To let pupils measure how far a small robot has rolled, a disc on each wheel's shaft must chop the infrared beam of an optical gate at least once per 12 mm of travel of a 65 mm wheel. It pushes by hand onto a nylon shaft end, 5.4 mm across with flats 3.7 mm apart, and must stay put without glue. The gate reaches down from a deck whose underside is 11.5 mm above the shaft's axis; an opening there, 19.4 mm long across the shaft and 6.4 mm along it, lets the disc's edge rise into the deck. It turns at 90 rpm indoors with no load but its own grip, and 40,000 are needed a year.

One turn of the wheel is 204 mm, so 12 mm steps need at least 18 slots. I cut 20, which gives 10.2 mm a pulse.

The disc is laser-cut from 2 mm carbon-black acrylic, because the sheet has to stop infrared as well as visible light. The slots run from 7.5 to 11.6 mm radius, so the gate can read anywhere up to the deck's underside. They widen from 1.45 to 2 mm. The narrowest web, at the inner end, is about 0.9 mm, and 2 mm sheet is thin enough for the laser to leave it standing. At 25.6 mm the disc keeps a rim of about 1.2 mm outside the slots, and its edge fits easily in the opening.

The bore follows the shaft's two flats with 0.02 mm of interference. One small rib on each flat stands in to 3.5 mm across and bites the softer nylon, which holds the disc over the tolerances.

CAD program (FreeCAD, mm):

```python
"""Encoder disc. Black acrylic, which stops the gate's infrared with or without its paper."""

import math

import FreeCAD as App
import Part
from FreeCAD import Vector

SHAFT_D = 5.4
SHAFT_FLATS = 3.7
SNUG, GRIP = 0.02, 0.2  # interference of a push fit's faces, and over its crush ribs
CRUSH_RIB_R, CRUSH_RIB_PITCH = 0.3, 2
DISC_D, DISC_SLOTS, DISC_SLOT_RADII, DISC_SLOT_WIDTHS = 25.6, 20, (7.5, 11.6), (1.45, 2)
DISC_T = 2  # thin enough for the laser to leave the webs


def two_flats(diameter, across):
    """A circle with two flats: the section of the TT shaft."""
    r, y = diameter / 2, across / 2
    x = math.sqrt(r**2 - y**2)
    return Part.Face(Part.Wire([
        Part.Arc(Vector(x, -y, 0), Vector(r, 0, 0), Vector(x, y, 0)).toShape(),
        Part.LineSegment(Vector(x, y, 0), Vector(-x, y, 0)).toShape(),
        Part.Arc(Vector(-x, y, 0), Vector(-r, 0, 0), Vector(-x, -y, 0)).toShape(),
        Part.LineSegment(Vector(-x, -y, 0), Vector(x, -y, 0)).toShape(),
    ]))


def shaft_socket(ribs):
    """A push fit on the TT shaft; crush ribs on both flats keep the grip over the tolerances."""
    socket = two_flats(SHAFT_D - SNUG, SHAFT_FLATS - SNUG).extrude(Vector(0, 0, DISC_T))
    y = (SHAFT_FLATS - GRIP) / 2 + CRUSH_RIB_R
    crush_ribs = []
    for i in range(ribs):
        x = (i - (ribs - 1) / 2) * CRUSH_RIB_PITCH
        for side in (-1, 1):
            crush_ribs.append(Part.makeCylinder(CRUSH_RIB_R, DISC_T, Vector(x, side * y, 0)))
    return socket.cut(crush_ribs)


(inner, outer), (narrow, wide) = DISC_SLOT_RADII, DISC_SLOT_WIDTHS
slot = Part.Face(Part.makePolygon([
    Vector(inner, -narrow / 2, 0),
    Vector(outer, -wide / 2, 0),
    Vector(outer, wide / 2, 0),
    Vector(inner, narrow / 2, 0),
    Vector(inner, -narrow / 2, 0),
])).extrude(Vector(0, 0, DISC_T))
slots = [slot.rotated(Vector(0, 0, 0), Vector(0, 0, 1), i * 360 / DISC_SLOTS) for i in range(DISC_SLOTS)]

disc = Part.makeCylinder(DISC_D / 2, DISC_T)
disc = disc.cut(slots + [shaft_socket(ribs=1)])

result = disc
Part.show(result)
```
